Sparks inside a battery switch must not reach fuel vapour outside. This part seals the joint between the round contact chamber and the base that closes it. Radii are from the chamber's axis.

- The chamber wall ends in a flat ring from 23.7 to 26 mm radius.
- The base has a flat face opposite, with a centring rim of 23.55 mm radius.
- Fixed stops leave 1.55 mm between the two faces once the screws are tight.
- Nearby bosses leave room out to 27 mm radius.
- It meets fuel vapour, contact grease, salt air and up to 60 °C. It must go back in place after the base has been removed for service.

The stops fix the gap, so the thickness sets the squeeze. Sheet of 1.5 mm would not even touch both faces, and 2.5 mm would be squeezed 38% and push hard against the base screws. A 2 mm sheet is squeezed 22%, which seals and still springs back.

Nitrile resists fuel and grease. I take a soft grade, 50 Shore A, to keep the closing force low.

The ring runs from 23.7 to 26.7 mm radius. Its bore sits on the base's rim with 0.15 mm of play, which centres it during assembly. Its 3 mm width covers the whole wall with 0.7 mm to spare outside, and is wide enough to cut cleanly from sheet with a simple die.

The model, in CadQuery:

```python
"""Gasket."""

import cadquery as cq

CHAMBER_R = 23.7
GASKET_T = 2
GASKET_W = 3
outer_r = CHAMBER_R + GASKET_W
inner_r = CHAMBER_R
height = GASKET_T

result = cq.Workplane("XY").circle(outer_r).circle(inner_r).extrude(height)
```
